Round each side camera's window on a patrol robot, a visible trim closes the gap between the pane and the printed plastic arm. The arm has a flat-bottomed round recess, 78.4 mm across and 3 mm deep. The acrylic pane, 70 mm across and 3 mm thick, lies in its middle, flush with the arm's face. Rain, sun and cleaning cloths are all it meets; there is no load to speak of. The robots are built at 60 a year with two such windows each, so 120 are needed.

The recess and the pane leave a ring-shaped gap 4.2 mm wide. The ring fills it with 0.2 mm of glue on each side: 78 mm outside, 70.4 mm inside. The glue line takes the small errors of a printed recess, but it doesn't centre the parts: the ring can lie up to 0.2 mm off the recess's middle and the pane 0.4 mm, so both are set to an even gap by eye while the glue is wet.

It is 4 mm high in a 3 mm recess, so it stands 1 mm above the pane as a visible rim.

At 120 a year it is turned from 6061-T6 tube, which leaves little to cut away, and left bare, as the alloy stands the weather. All edges have a 0.5 mm chamfer: outside for the cloth and the hand, inside to lead the ring over the pane.

The model, in build123d:

```python
"""Arm ring."""

from build123d import *

UP = (Align.CENTER, Align.CENTER, Align.MIN)
BOND, EDGE = 0.2, 0.5  # glue line, lead-in chamfer
WINDOW_D = 70
ARM_RING_D = 78
ARM_RING_H = 4


def tube_ring(outside, inside, length, edge=0):
    with BuildPart() as ring:
        Cylinder(outside / 2, length, align=UP)
        Cylinder(inside / 2, length, align=UP, mode=Mode.SUBTRACT)
        if edge:
            chamfer(ring.edges().filter_by(GeomType.CIRCLE), edge)
    return ring.part


ARM_RING = ARM_RING_D, WINDOW_D + 2 * BOND, ARM_RING_H, EDGE

result = tube_ring(*ARM_RING)
```
